A motor's power socket has to stand upright on the housing, with room below it to turn and connect four leads. Please design the post between them.

Work from the housing's flat top, which is 70 mm wide, and the socket's centreline. The housing is painted and has M4 threads on a 32 mm square, 6 mm deep, taking screws 45 mm long that come down through the socket. Within 15.4 mm of the centre lie a cable bush, an earth lug and a loop of earth lead. The socket's flange is 41 mm square and 4.5 mm thick, with holes on the same 32 mm square. Its back is 26 mm across, and its solder cups hang 12 mm below the flange; the leads want at least 20 mm below those. A 1 mm rubber gasket goes below the post and a 1.5 mm one above, each to be squeezed by a fifth. Hosed and knocked about. 5,000 a year.

A hollow post with sunk sides and small feet is awkward to machine and easy to die-cast, so it is A380, then drilled and painted.

It is 33.5 mm high. With the squeezed gaskets the socket's flange stands 35.5 mm over the housing, which leaves 23.5 mm below the cups. The 45 mm screws then reach 5 mm into their threads.

The base is 41.5 mm square and the sides lean in by 0.9° for the die. The bore starts at 34 mm, which clears the lead loop, and narrows to 31.7 mm at the top, still wide of the socket's back. Between the corner posts the sides are sunk by 1 mm, which keeps the wall at roughly 3 mm. These panels are 28 mm wide, which leaves about 1.9 mm of metal beside the screw holes. At 32.5 mm they would run too far into the corners: at the top the feet would overhang them by about 0.2 mm, which would lock the casting in its die, and only about 1 mm of metal would be left beside the holes.

Round feet at the four screws, 0.8 mm high below and 1.2 mm above, are hard stops against housing and socket. They stop each gasket at a 20% squeeze and carry the screws' clamping force. But post and housing are both painted, and the screws pass through the post with play, so with paint under its feet nothing sure would tie it to earth and a loose lead could make it live. The lower feet are therefore masked from the paint, and the housing's designer is asked to mask a spot 8 mm across round each of the four threads, so that the screws press bare metal on bare metal. The feet stand outside the gasket, where the hose reaches, so the spots are greased before the post goes on. The screw holes are 4.5 mm.

CAD program (CadQuery, mm):

```python
"""Power pedestal. Z points up from the underside of its body, which the lower feet hold 0.8 above the housing's top."""

import cadquery as cq

DRAFT_IN = 2
CLEARANCE = {3: 3.4, 4: 4.5, 5: 5.5, 8: 9}
POWER = dict(side=41.5, height=33.5, bore=34, spacing=32, screw=4, foot=7, gasket=1.5)
GASKET_T = 1
SQUEEZED = 0.8
PEDESTAL_CORNER, PEDESTAL_LIP, PEDESTAL_DRAFT, PANEL_DEPTH, PANEL_MARGIN = 2.5, 3, 0.9, 1, 6.75  # the margin keeps the panels clear of the upper feet


def rounded(width, height, radius):
    return cq.Sketch().rect(width, height).vertices().fillet(radius)


def pedestal(side, height, bore, spacing, screw, foot, gasket):
    """Corner posts with sunk panels between them; the feet at both ends stop the gaskets at their squeeze."""
    post = cq.Workplane("XY").placeSketch(rounded(side, side, PEDESTAL_CORNER)).extrude(height, taper=PEDESTAL_DRAFT)
    panel = (
        cq.Workplane("XY", origin=(0, 0, PEDESTAL_LIP))
        .placeSketch(rounded(PANEL_MARGIN, side - 2 * PANEL_MARGIN, PANEL_DEPTH))
        .extrude(height, taper=-PEDESTAL_DRAFT)
        .translate((side / 2 - PANEL_DEPTH + PANEL_MARGIN / 2, 0, 0))
    )
    for angle in (0, 90, 180, 270):
        post = post.cut(panel.rotate((0, 0, 0), (0, 0, 1), angle))
    post = post.cut(cq.Workplane("XY").circle(bore / 2).extrude(height, taper=DRAFT_IN))

    lower = cq.Solid.makeCone(foot / 2 - 0.1, foot / 2, GASKET_T * SQUEEZED, pnt=cq.Vector(0, 0, -GASKET_T * SQUEEZED))  # masked from the paint: these feet earth the post
    upper = cq.Solid.makeCone(foot / 2, foot / 2 - 0.1, gasket * SQUEEZED, pnt=cq.Vector(0, 0, height))
    corners = cq.Workplane("XY").rarray(spacing, spacing, 2, 2)
    for cone in (lower, upper):
        post = post.union(corners.eachpoint(lambda loc: cone.moved(loc)))
    return post


result = (
    pedestal(**POWER)
    .faces(">Z")
    .workplane(origin=(0, 0, 0))
    .rarray(POWER["spacing"], POWER["spacing"], 2, 2)
    .hole(CLEARANCE[POWER["screw"]])
)
```
